Four small motors each turn a quadcopter's rotor through a gear wheel; this is the gear on the motor.

- Motor shaft: 1 mm across, pointing down from the motor's face at height 43.8 mm and ending at 39.8 mm (heights from the ground).
- Wheel: 62 teeth, module 0.4, 20°, profile shift -0.4, teeth from 40.9 to 42.5 mm. Its axis is 14.2 mm away, and it can float 0.15 mm up or down.
- Torque: 1.4 mN·m at the current limit. Speed: about 28,000 rpm.
- A 5.9 mm hole in the motor's holder surrounds the shaft above 43.0 mm, and the gear has to pass through it with the motor.
- Humid air up to 40 °C, only a smear of grease.
- 400,000 a year.

The centre distance leaves 2 × 14.2 / 0.4 - 62 = 9 teeth. So few teeth are weak at the root, so I shift the profile by +0.4, which thickens them and matches the wheel's -0.4. The tips come to 4.64 mm and pass the 5.9 mm hole.

Acetal runs quietly with little grease and hardly swells in damp air. Moulding forms teeth and bore in one shot.

The face is 2.4 mm wide, from 40.6 to 43.0 mm. It overhangs the wheel's teeth by 0.3 mm below and 0.5 mm above, so the whole width of the wheel stays in mesh as it floats.

The bore is 0.97 mm, a press fit of 0.03 mm on the shaft, and about 1 mm of plastic remains between it and the tooth roots. A funnel at the upper end starts the shaft straight.

The model, in build123d:

```python
"""Pinion."""

import math
from build123d import *

PIN_DRAFT = 0.7
MODULE = 0.4
PINION_TEETH = 9
SHIFT = 0.4
ADDENDUM = 0.9
BACKLASH = 0.1
PINION_Z, PINION_W = 40.6, 2.4
MOTOR_SHAFT_D = 1
PINION_PRESS = 0.03


def polar(r, angle, x=0.0):
    return x + r * math.cos(math.radians(angle)), r * math.sin(math.radians(angle))


def steps(first, last, count):
    return [first + (last - first) * k / count for k in range(count + 1)]


def post(points, z0, z1, d, mode=Mode.ADD, draft=PIN_DRAFT):
    """Round posts or pins along Z, d across at z1 and growing toward z0 by the draft."""
    root = d + 2 * abs(z1 - z0) * math.tan(math.radians(draft))
    low, high = (root, d) if z0 < z1 else (d, root)
    with Locations([(x, y, (z0 + z1) / 2) for x, y in points]):
        if draft:
            Cone(low / 2, high / 2, abs(z1 - z0), mode=mode)
        else:
            Cylinder(d / 2, abs(z1 - z0), mode=mode)


def gear_outline(teeth, shift, first=0.0):
    """Involute teeth of 20 degrees; the first tooth's middle lies at that angle."""
    pitch = MODULE * teeth / 2
    base, tip, root = pitch * math.cos(math.radians(20)), pitch + MODULE * (ADDENDUM + shift), pitch - MODULE * (1.25 - shift)

    def involute(r):
        a = math.acos(min(base / r, 1))
        return math.tan(a) - a

    thick = MODULE * (math.pi / 2 + 2 * shift * math.tan(math.radians(20))) - BACKLASH / 2
    flank = [(r, math.degrees(thick / 2 / pitch + involute(pitch) - involute(r))) for r in steps(max(root, base), tip, 2)]
    edges = []
    for k in range(teeth):
        middle = first + 360 * k / teeth
        up, down = ([polar(r, middle + way * a) for r, a in flank[::-way]] for way in (-1, 1))
        edges += [Edge.make_three_point_arc(*up), Edge.make_line(up[-1], down[0]), Edge.make_three_point_arc(*down)]
        gap = [polar(root, middle + flank[0][1]), polar(root, middle + 360 / teeth - flank[0][1])]
        gap = [down[-1], *gap, polar(base, middle + 360 / teeth - flank[0][1])] if root < base else gap
        edges += [Edge.make_line(a, b) for a, b in zip(gap, gap[1:])]
    return Face(Wire(edges))


with BuildPart() as pinion:
    extrude(gear_outline(PINION_TEETH, SHIFT).translate((0, 0, PINION_Z)), amount=PINION_W, dir=(0, 0, 1))
    post([(0, 0)], PINION_Z, PINION_Z + PINION_W, MOTOR_SHAFT_D - PINION_PRESS, Mode.SUBTRACT, 0)
    post([(0, 0)], PINION_Z + PINION_W, PINION_Z + PINION_W - 0.3, MOTOR_SHAFT_D - PINION_PRESS, Mode.SUBTRACT, 30)

result = pinion.part
```
